Inside a truck's body, a thin upright post backs the seam between two sheet covers. Its foot is held, but its top end, about a metre higher, needs steadying from the mast. Seen in plan, with x from the body's front and y from the centre plane, the mast's side face lies at y = 230 from x = 228 to 358. The post's inner face lies at y = 373 from x = 142 to 204. The part joins the two, on both sides of the truck, so 300 are needed a year. Nothing moves here; allow for a person leaning on the cover with 300 N in any level direction.

The post stands ahead of the mast, so the tie has to slant. I make it a flat plate lying level, because level forces then act in its plane, where it is stiff. It is laser-cut from 5 mm S355 and welded at both ends.

It is 60 wide at the mast and 50 at the post, from x = 238 to 298 and from x = 150 to 200. Both ends stay inside their neighbours' faces, with 8 mm or more of flat left at the mast's front edge and the post's. A lengthwise push of 300 N at the post gives 300 × 143 = 43 N m at the mast, and on a section 5 x 60 that is 14 MPa. A bent bracket would be stiffer against vertical force, but there is none. The flat piece turns over to serve the other side.

The part in build123d (millimetres):

```python
"""Post stay."""

from build123d import *

HALF = 380
SKIN = 2
INSIDE = HALF - SKIN
POST_T = 5
POST_Y = INSIDE - POST_T
MAST_X0 = 228
MAST_HALF = 230


def outline(points, mode=Mode.ADD):
    """A polygon in the open sketch; a third number rounds that corner."""
    face = Face(Wire.make_polygon([p[:2] for p in points]))
    for x, y, r in (p for p in points if len(p) == 3):
        face = face.fillet_2d(r, [face.vertices().sort_by_distance((x, y, 0))[0]])
    add(face if face.normal_at().Z > 0 else -face, mode=mode)


with BuildPart() as p:
    with BuildSketch():
        outline([(MAST_X0 + 10, MAST_HALF), (MAST_X0 + 70, MAST_HALF), (200, POST_Y), (150, POST_Y)])
    extrude(amount=POST_T)

result = p.part
```
